Refrigerant vapour leaves a chiller's plate evaporator through this fitting, which joins the evaporator's front cover to the copper suction pipe.

Distances run outward from the cover's face.

- Cover: 2 mm stainless sheet with a 14 mm hole. The joint is made in the brazing furnace; the gap should be 0.1 mm on the diameter, and nothing may press on the thin plate behind the cover. Round the hole, a ring 1.5 mm thick with a 14 mm bore lies between cover and plate.
- Pipe: copper, 12.7 mm outside, 0.8 mm wall, square to the cover. Its end stands at 10 mm. It is torch-brazed later, also with 0.1 mm of gap.
- Insulation: foam 8 mm thick lies on the cover, with a notch 22 mm wide for this fitting.
- Flow: R407C vapour, 2.9 kW at 158 kJ/kg and 26.6 kg/m³.
- Pressure: 16 bar when the machine stands warm.
- The joint must stay tight for the life of the machine, cold and wet with dew.
- 3,000 a year.

Two brazed joints at different times set the shape: a foot for the furnace and a socket for the torch. I turn it from 22 mm bar in stainless 304, which withstands the furnace and the damp.

The foot is 13.9 mm across, for 0.1 mm of gap in the cover's hole. It is 1.9 mm long, so it ends 0.1 mm short of the ring behind, 1.6 mm short of the plate, and the flange seats on the cover. The 22 mm flange gives the braze a ring 4 mm wide round the hole and fits the foam's notch.

The socket is 12.8 mm wide and 8 mm deep, up to the fitting's end at 18 mm. Its floor at 10 mm is the pipe's stop. The wall there is 1.4 mm: 1.6 MPa × 6.4 / 1.4 = 7 MPa, so pressure hardly loads it.

Below the stop the bore is 11 mm, practically the pipe's own 11.1 mm. The vapour, 2,900 / 158,000 / 26.6 = 0.69 l/s, passes at about 7 m/s without a narrow place.

The model, in CadQuery:

```python
"""Suction nozzle."""

import cadquery as cq

BREAK = 0.3
COVER_T = 2
GAS_HOLE = 14
NOZZLE_D = 22
NOZZLE_L = 18
NOZZLE_FOOT = COVER_T - 0.1
SUCTION = (12.7, 0.8, 20)
SOCKET = 8
BRAZE_GAP = 0.1


def turn(profile):
    """Revolves corners (r, z) about z."""
    return cq.Workplane("XZ").polyline(profile).close().revolve(360, (0, 0, 0), (0, 1, 0))


def closed(profile, r=0):
    """A turned profile, shut at the radius r."""
    return [(r, profile[0][1]), *profile, (r, profile[-1][1])]


def socket_profile(d):
    r = round(d / 2 + 1.5, 1)
    return [(r - BREAK, NOZZLE_L), (r, NOZZLE_L - BREAK), (r, 6), (NOZZLE_D / 2, 3), (NOZZLE_D / 2, 0)]


def socket_bore(d):
    """The brazing socket for a tube of d, down to the bore under it."""
    r = (d + BRAZE_GAP) / 2
    return [(r + BREAK, NOZZLE_L), (r, NOZZLE_L - BREAK), (r, NOZZLE_L - SOCKET), (round(d - 1.5) / 2, NOZZLE_L - SOCKET)]


def footed(profile, hole):
    """A turned fitting whose foot stands in a cover's hole."""
    r = (hole - BRAZE_GAP) / 2
    return turn(closed([*profile, (r, 0), (r, -NOZZLE_FOOT)]))


d = SUCTION[0]

bore = socket_bore(d)
result = footed(socket_profile(d), GAS_HOLE).cut(
    turn(closed([*bore, (bore[-1][0], -NOZZLE_FOOT)]))
)
```
